A 20 g lamp hangs under a small drone's right front arm. The piece to design holds it there, goes on and off by hand, and must not mark the arm. 50,000 a year.

Datum: centre of the arm's section, 14 mm from its hinge; sizes in mm.

- Arm: barrel-shaped section, 7.4 wide and 10.6 high. Further out a motor and a leg, both wider, bar the way.
- Lamp: its top lies 8.4 below the datum and has a T-slot: mouth 4.4 wide under a lip 1 thick, pocket 9 wide and 2.2 high. The slot is closed 10.4 ahead of the datum and open to the rear.
- The lamp points straight ahead, at 75.3 degrees to the arm's outward direction and 4.5 degrees nose up against the arm, and must not swing from it.
- It is pulled off forward. Flight wind pushes it back.
- A rotor blade sweeps 11.4 above the datum.
- Outdoor use, dry, up to 40 °C.

Motor and leg keep a closed ring from sliding on, so the band is split and opened round the arm. Silicone stretches for that, grips without marking, and is pressed in a mould.

The hoop is 7.4 mm wide. On the arm's sides and underside it is moulded 0.2 mm too small, so it sits stretched. Over the top it stands off on a small pad and reaches 8.4 mm above the datum, 3 mm under the blade.

The two ends, 1 mm apart, make one T-shaped key. Once it is in the slot, the lamp itself keeps the band closed, and no buckle is needed. The key is a little oversize, 2.5 mm high for a 2.2 mm pocket and 4.8 mm at the neck for a 4.4 mm mouth, so friction holds the lamp.

It is 15 mm long, to steer the lamp, and set 14.7 degrees off square to the arm and 4.5 degrees nose up, so that the beam points ahead. Wind pushes the slot's closed end onto the key; a pull forward frees the lamp.

CAD program (FreeCAD, mm):

```python
"""Lamp band right."""

import math
import FreeCAD as App
import Part
from FreeCAD import Vector

ROTOR_PITCH = 9.5  # the rotors lean forward against the hull
FRONT_HINGE = (21.5, 8.5, 36.1)
FRONT_CANT = 5
FRONT_SWEEP = 14.7
BEAM_W = 7.4
BEAM_H = 10.6
LAMP_AT = (34, -10, 12.9)
LAMP_TILT = 5
LAMP_SEAM = -4.4
LAMP_SECTION = [(0, -8.7), (5, -8.5), (9.3, -7.6), (11.3, LAMP_SEAM), (10, 6), (7.9, 8.4)]  # half: x, z
SHOE_TOP = 11.6
SHOE_SLOT = 4.4
BAND_AT, BAND_W, BAND_T, BAND_LOOP, BAND_GRIP = 14, 7.4, 1.4, 1.7, 0.2
KEY_ENDS = (-10.5, 4.5)  # of the band's key in the shoe, which steers the lamp


def leaning(origin, cant, pitch, heading):
    """A place whose Z leans outward by cant and forward by pitch, and whose X has that heading in plan."""
    c, p, h = (math.radians(a) for a in (cant, pitch, heading))
    z = Vector(math.sin(c), -math.sin(p) * math.cos(c), math.cos(p) * math.cos(c))
    x = Vector(math.cos(h), math.sin(h), 0)
    x = x - Vector(0, 0, x.dot(z) / z.z)
    x.normalize()
    return App.Placement(Vector(*origin), App.Rotation(x, z.cross(x), z, "ZXY"))


FRONT_ARM = leaning(FRONT_HINGE, FRONT_CANT, ROTOR_PITCH, -FRONT_SWEEP)
LAMP = leaning(LAMP_AT, FRONT_CANT, LAMP_TILT, 0)
BAND = FRONT_ARM * App.Placement(Vector(BAND_AT, 0, 0), App.Rotation())
BAND_KEY = LAMP.inverse().multVec(BAND.multVec(Vector(0, 0, -BEAM_H / 2))).y
KEY_PLACE = BAND.inverse() * LAMP * App.Placement(Vector(0, BAND_KEY, 0), App.Rotation())


def whole(half):
    """A closed outline from its half at +x."""
    return [*half, *((-x, z) for x, z in reversed(half) if x)]


def prism(points, along):
    """A polygon extruded along a vector."""
    return Part.Face(Part.makePolygon(points + points[:1])).extrude(along)


def block(x0, x1, y0, y1, z0, z1):
    return Part.makeBox(x1 - x0, y1 - y0, z1 - z0, Vector(x0, y0, z0))


def loop(points):
    """The smooth closed curve, in two halves, that rounds off a polygon and touches the middle of each side."""
    n = len(points) // 2
    start, middle = ((points[k - 1] + points[k]) * 0.5 for k in (0, n))
    edges = []
    for poles in ([start, *points[:n], middle], [middle, *points[n:], start]):
        curve = Part.BSplineCurve()
        curve.buildFromPolesMultsKnots(poles, [3] + [1] * (n - 1) + [3], [float(k) for k in range(n + 1)], False, 2)
        edges.append(curve.toShape())
    return Part.Wire(edges)


def barrel(half, z0, z1, mid):
    """The polygon of an arm's section, widest at the parting."""
    top, low = z1 - mid, z0 - mid
    return [(y * half, mid + z) for y, z in whole([(0.5, low), (0.88, low), (0.96, 0.55 * low), (1, 0.1 * low), (1, 0.1 * top), (0.94, 0.55 * top), (0.78, top), (0.35, top)])]


def make_lamp_band_left():
    half, h, grip = BEAM_W / 2, BEAM_H / 2, BAND_GRIP

    def hoop(grow, w):
        section = barrel(half + grow, -h - grow, h + BAND_LOOP + grow, 0)
        return Part.Face(loop([Vector(-w, y, z) for y, z in section])).extrude(Vector(2 * w, 0, 0))

    key, (nose, tail) = KEY_PLACE, KEY_ENDS
    neck, y = SHOE_SLOT / 2 + grip, key.multVec(Vector(0, 0, SHOE_TOP)).y
    tee = whole([(4.2, LAMP_SECTION[-1][1] - 0.1), (4.2, SHOE_TOP - 1 + grip), (neck, SHOE_TOP - 1 + grip), (neck, SHOE_TOP + 3.6)])
    side = [(nose, 0), (nose, SHOE_TOP), (-4, SHOE_TOP), (-1.5, SHOE_TOP + 1.5), (1.5, SHOE_TOP + 1.5), (tail, SHOE_TOP), (tail, 0)]

    stem = prism([Vector(x, -6, z) for x, z in tee], Vector(0, 12, 0)).transformed(key.toMatrix())
    stem = stem.common(block(-9, 9, y - 3, y + 3, -20, 0))
    rail = prism([Vector(x, nose, z) for x, z in tee], Vector(0, tail - nose, 0))
    rail = rail.common(prism([Vector(-9, a, z) for a, z in side], Vector(18, 0, 0))).transformed(key.toMatrix())

    band = hoop(BAND_T, BAND_W / 2)
    band = band.fuse(stem).removeSplitter()
    band = band.fuse(rail).removeSplitter()
    band = band.cut(hoop(-grip, BAND_W))
    band = band.fuse(block(-1.5, 1.5, -2.2, 2.2, h - grip, h + BAND_LOOP + 0.3)).removeSplitter()  # bears on the arm
    band = band.cut(block(-9, 9, y - 0.5, y + 0.5, -20, 0))  # its two ends make the key together
    return band.removeSplitter()


result = make_lamp_band_left().mirror(Vector(0, 0, 0), Vector(0, 1, 0))
Part.show(result)
```
